- It clamps an aluminium contact to the end of a 600 A bushing with about 11 kN, against 890 N of cable pull.
- Datum: the seat inside the contact, with a 16.1 mm clearance hole through it.
- The bushing's face lies 8 mm below the datum. It is tapped 5/8-11 UNC, 29 mm deep.
- Above the datum the only way in is a round channel 20 mm across. A cable lug later closes it off 10 mm above the datum.
- The fitter tightens it dry to 35 N m with a hand tool along the axis. It is undone only for service.
- 5,000 are needed each year.

Access is only along a 20 mm channel, so the head is round, 19 mm across, and driven from inside by a 7/16 in hexagon socket 5 mm deep. At 9.5 mm high it stays below the lug. No useful washer fits, so the joint has little spring.

Free-cutting brass suits turning and broaching, and is strong enough: 11 kN on the thread's 146 mm² is 75 MPa. A drilled pilot runs past the socket to leave room for the broach's chips.

The head bears on the ring between 16.1 and 19 mm, about 80 mm², at 138 MPa. To keep all of that ring in contact, the 0.8 mm fillet under the head is sunk into a 14.5 mm neck.

The screw is 31.5 mm long under the head. It enters the bushing by 23.5 mm and stops 5.5 mm short of the bottom.

The part in build123d (millimetres):

```python
"""Contact screw. 5/8-11 UNC, as the bushing is tapped; its small head passes along the 20 mm channel, which leaves no room for a washer. x = 0 at the seat; +X is up, away from the bushing."""

from build123d import *

THREAD_D = 25.4 * 5 / 8
SCREW_L = 31.5
HEAD_D = 19
HEAD_L = 9.5
TIP_CHAMFER, HEAD_CHAMFER = 1.5, 0.8
RELIEF_D, RELIEF_L, RELIEF_R = 14.5, 3, 0.8  # the fillet under the head is sunk, so the whole seat bears
SOCKET_AF, SOCKET_L = 25.4 * 7 / 16, 5
PILOT_D, PILOT_L, PILOT_POINT_L = 11.3, 5.5, 2.05  # chip room for the broach


def half_section(*corners):
    """Sketch to revolve about X. A corner is (x, diameter), or (x, diameter, radius) if it is rounded."""
    with BuildSketch() as sketch:
        Polygon(*[(x, d / 2) for x, d, *_ in corners], align=None)
        for x, d, *radius in corners:
            if radius:
                fillet(sketch.vertices().sort_by_distance((x, d / 2))[0], radius[0])
    return sketch.sketch


with BuildPart() as screw:
    revolve(half_section(
        (-SCREW_L, 0), (-SCREW_L, THREAD_D), (-RELIEF_L, THREAD_D), (-RELIEF_L / 2, RELIEF_D), (0, RELIEF_D, RELIEF_R), (0, HEAD_D),
        (HEAD_L, HEAD_D), (HEAD_L, PILOT_D), (HEAD_L - PILOT_L, PILOT_D), (HEAD_L - PILOT_L - PILOT_POINT_L, 0)), Axis.X)
    chamfer(screw.edges().filter_by(GeomType.CIRCLE).sort_by(Axis.X)[0], TIP_CHAMFER)
    chamfer(screw.faces().sort_by(Axis.X)[-1].outer_wire().edges(), HEAD_CHAMFER)
    with BuildSketch(Plane.YZ.offset(HEAD_L)):
        RegularPolygon(SOCKET_AF / 2, 6, major_radius=False)
    extrude(amount=-SOCKET_L, mode=Mode.SUBTRACT)

result = screw.part
```
